This is the upper cover round a robot's rear end, 884 mm wide with 90 x 90 mm corner faces. Heights are from its lower edge, sides as seen from behind. The deck's underside is at 84.5 mm. A bracket behind has M4 threads 200 mm each side of the middle, at 18 and 71 mm; posts have them at the same heights, 247.5 mm forward of the end face. The side covers begin 257 mm forward; there each post also has a 13 mm round hole, at 44.5 mm, that stays open. The bracket also carries a stop button with a 50 mm collar, 160 mm right at 48 mm, a loudspeaker in the middle at 54 mm, and below it a radio aerial 174 mm wide, up to 18 mm high. Four 22 mm controls sit 255 and 305 mm each side at 42 mm. Lights wrap the bends between corner and side faces, 78.6 mm each way and 25.4 mm high, at 41 mm, on M3 screws 85 mm from the bend and 11.5 mm above and below the light's middle. Its load is hands on the controls. 300 a year.

Five holes for controls, a grille for sound, two light windows and a large notch, at 300 a year: that suits laser-cut sheet, with nearly everything cut flat before four 45-degree bends. I use 1.9 mm DC01 with 3 mm inside radii, 84.2 mm high, which stops 0.3 mm under the deck.

The mounting holes are 5.5 mm for M4 screws, to take up the scatter of bends and of the welded frame. Each end of the cover has half of a 14 mm round hole, which leaves the post's 13 mm hole open.

The stop button gets a 52 mm hole, 1 mm clear of its collar all round. The bracket carries it, so a hard slap doesn't load the sheet. The four smaller controls are only pressed, turned or plugged into lightly and mount in the sheet itself, in 22.3 mm holes.

Steel would screen the aerial, so the lower edge has a notch 210 mm wide and 24 mm high in front of it. Nine slots, 3.5 x 22 mm, let the loudspeaker through. Each light has one window that runs round its bend, 79 mm into both faces and 26 mm high, and two small screw holes at each end.

The model, in FreeCAD:

```python
"""Rear band, drawn as it would stand at the robot's front and turned half round for the rear.
Its end face points to -x, and -y is the right as seen from outside. z is from the floor: the lower edge is at 226.
The cameras belong to the front band, which the same program draws."""

import math
import FreeCAD as App
import Part
from FreeCAD import Vector

GA14 = 1.9
PL10 = 9.53
BEND_R = 3
CLEAR = {3: 3.4, 4: 4.5, 5: 5.5, 6: 6.6, 8: 9, 10: 11}  # clearance holes; a tapped hole is drawn at its thread's size
COVER_HOLE = 5.5  # round an M4 screw, it takes up the scatter of bends and welds
SKIN_X, SKIN_Y, FACET = 665, 442, 90  # outer faces of the band, and its corner cut
BAND_Z = 226
DECK_TOP = 320
DECK_Z = DECK_TOP - PL10
BAND_TOP = DECK_Z - 0.3
JOINT_X, SEAM, JOINT_SCREW = 408, 0.5, 9.5  # cover joints; gap and screws each side of them
BAND_SCREW_Z = (244, 297)
BAND_SCREW_Y = 200
SOCKET_D, SOCKET_Z = 13, sum(BAND_SCREW_Z) / 2  # round holes in the posts, at the cover joints
WINDOW_Y, WINDOW_Z, WINDOW_W, WINDOW_H = 287, 271, 104, 42  # depth cameras
OVAL_Z = 280
OVAL_W = 80
OVAL_H = 30
EYE_Y, EYE_Z, EYE_D = 115, 272, 15  # wide-angle camera
STOP_Y = -160
STOP_Z = 274
STOP_HOLE = 22.3
GUARD_D = 50
NOTCH_W = 210
NOTCH_H = 24
BUTTON_Y, BUTTON_Z = (255, 305), 268  # power and reset, at the rear
CHARGE_SOCKET_Y, KEY_Y = -255, -305  # manual charging and brake release, at the rear
LIGHT_Z, LIGHT_RUN, LIGHT_H, LIGHT_R = 267, 79, 26, 8
LIGHT_SCREW_RUN, LIGHT_SCREW_RISE = 85, 11.5
HALF_TURN = 22.5  # each wing of a lens lies so far off its chord


def skin_line(inset=0.0, end=JOINT_X + SEAM):
    """Plan of an end cover, from its joint at +y round to the one at -y."""
    x, y, cut = SKIN_X - inset, SKIN_Y - inset, FACET - inset * (2 - math.sqrt(2))
    return [(-end, y), (cut - x, y), (-x, y - cut), (-x, cut - y), (cut - x, -y), (-end, -y)]


def folded(points, t, r):
    """Section of a bent sheet: one face runs through the points, the metal lies to their left."""
    face = [Vector(*p) for p in points]
    ways = [(b - a).normalize() for a, b in zip(face, face[1:])]
    left = [Vector(-w.y, w.x, 0) for w in ways]
    back = [p + (m + n) * (t / (1 + m.dot(n))) for p, m, n in zip(face, left[:1] + left, left + left[-1:])]
    turns_left = [a.cross(b).z > 0 for a, b in zip(ways, ways[1:])]
    face_radii = [0] + [r + t if turn else r for turn in turns_left] + [0]
    back_radii = [0] + [r if turn else r + t for turn in turns_left] + [0]
    return outline(face + back[::-1], face_radii + back_radii[::-1])


def outline(points, radii):
    """A face with a closed outline, its corners rounded."""
    points = [Vector(*p) for p in points]
    corners = []
    for before, p, after, r in zip(points[-1:] + points[:-1], points, points[1:] + points[:1], radii):
        a = (before - p).normalize()
        b = (after - p).normalize()
        half = a.getAngle(b) / 2
        run = r / math.tan(half)
        middle = p + (a + b).normalize() * (r / math.sin(half) - r)
        corners.append((p + a * run, middle, p + b * run, r))
    edges = []
    for (start, middle, end, r), following in zip(corners, corners[1:] + corners[:1]):
        if r:
            edges.append(Part.Arc(start, middle, end).toShape())
        edges.append(Part.LineSegment(end, following[0]).toShape())
    return Part.Face(Part.Wire(edges))


def holes(points, d):
    return [Part.Face(Part.Wire(Part.Circle(Vector(*p), Vector(0, 0, 1), d / 2).toShape())) for p in points]


def window(centre, w, h, r):
    x, y = centre
    return outline([(x - w / 2, y - h / 2), (x + w / 2, y - h / 2), (x + w / 2, y + h / 2), (x - w / 2, y + h / 2)], [r] * 4)


def slot(centre, length, width, along):
    """A slot with round ends, of the given overall length."""
    nose = along * (width / 2)
    across = Vector(-nose.y, nose.x, 0)
    run = along * ((length - width) / 2)
    a, b = Vector(*centre) - run, Vector(*centre) + run
    return Part.Face(Part.Wire([
        Part.LineSegment(a - across, b - across).toShape(),
        Part.Arc(b - across, b + nose, b + across).toShape(),
        Part.LineSegment(b + across, a + across).toShape(),
        Part.Arc(a + across, a - nose, a - across).toShape(),
    ]))


def punches(faces, plane, depth):
    """Solids on the faces, which are drawn in XY and placed on the plane."""
    return [face.extrude(Vector(0, 0, depth)).transformed(plane.toMatrix()) for face in faces]


def front_plane(x):
    """Sketch plane across the robot at -x: y and z as in the robot; it extrudes inward."""
    return App.Placement(Vector(-x, 0, 0), App.Rotation(Vector(0, 1, 0), Vector(0, 0, 1), Vector(1, 0, 0), "ZXY"))


def side_plane(y):
    """Sketch plane along the robot at -y: x and z as in the robot; it extrudes outward."""
    return App.Placement(Vector(0, -y, 0), App.Rotation(Vector(1, 0, 0), Vector(0, 0, 1), Vector(0, -1, 0), "ZXY"))


def corner_plane(side):
    """At a corner light (side -1 at -y, 1 at +y): on the inner faces' corner, z outward, y up."""
    x, y = skin_line(GA14)[1]
    a = math.radians(HALF_TURN)
    x_dir = Vector(-side * math.cos(a), -math.sin(a), 0)
    z_dir = Vector(-math.sin(a), side * math.cos(a), 0)
    return App.Placement(Vector(x, side * y, LIGHT_Z), App.Rotation(x_dir, Vector(0, 0, 1), z_dir, "ZXY"))


def wing_plane(side):
    """On the face of one wing of a lens, x running along it from the corner."""
    return App.Placement(Vector(0, 0, 0), App.Rotation(Vector(0, 1, 0), side * HALF_TURN))


front = False

band = folded(skin_line(), GA14, BEND_R).extrude(Vector(0, 0, BAND_TOP - BAND_Z))
band.translate(Vector(0, 0, BAND_Z))

cuts = holes([(-JOINT_X - JOINT_SCREW, z) for z in BAND_SCREW_Z], COVER_HOLE)
cuts += holes([(-JOINT_X, SOCKET_Z)], SOCKET_D + 1)
band = band.cut(punches(cuts, side_plane(-SKIN_Y), 2 * SKIN_Y))

cuts = holes([(s * BAND_SCREW_Y, z) for s in (-1, 1) for z in BAND_SCREW_Z], COVER_HOLE)
cuts += holes([(STOP_Y, STOP_Z)], GUARD_D + 2)
top, flare = NOTCH_W / 2 - NOTCH_H / 4, NOTCH_H / 2
cuts.append(outline([(-top - flare, BAND_Z - NOTCH_H), (top + flare, BAND_Z - NOTCH_H), (top, BAND_Z + NOTCH_H), (-top, BAND_Z + NOTCH_H)], [5] * 4))
if front:
    for s in (-1, 1):
        cuts.append(window((s * WINDOW_Y, WINDOW_Z), WINDOW_W, WINDOW_H, 5))
    cuts.append(slot((0, OVAL_Z), OVAL_W + 1, OVAL_H + 1, Vector(1, 0, 0)))
    cuts += holes([(EYE_Y, EYE_Z)], EYE_D)
else:
    cuts += holes([(y, BUTTON_Z) for y in (*BUTTON_Y, CHARGE_SOCKET_Y, KEY_Y)], STOP_HOLE)
    for i in range(-4, 5):
        cuts.append(slot((8 * i, OVAL_Z), OVAL_H - 8, 3.5, Vector(0, 1, 0)))  # loudspeaker grille
band = band.cut(punches(cuts, front_plane(SKIN_X), GA14))

for corner in (corner_plane(-1), corner_plane(1)):
    for s in (-1, 1):
        plane = corner * wing_plane(s) * App.Placement(Vector(0, 0, -BEND_R), App.Rotation())
        cuts = [window((s * (LIGHT_RUN - 10) / 2, 0), LIGHT_RUN + 10, LIGHT_H, LIGHT_R)]
        cuts += holes([(s * LIGHT_SCREW_RUN, v * LIGHT_SCREW_RISE) for v in (-1, 1)], CLEAR[3])
        band = band.cut(punches(cuts, plane, BEND_R + GA14))

result = band.removeSplitter()
Part.show(result)
```
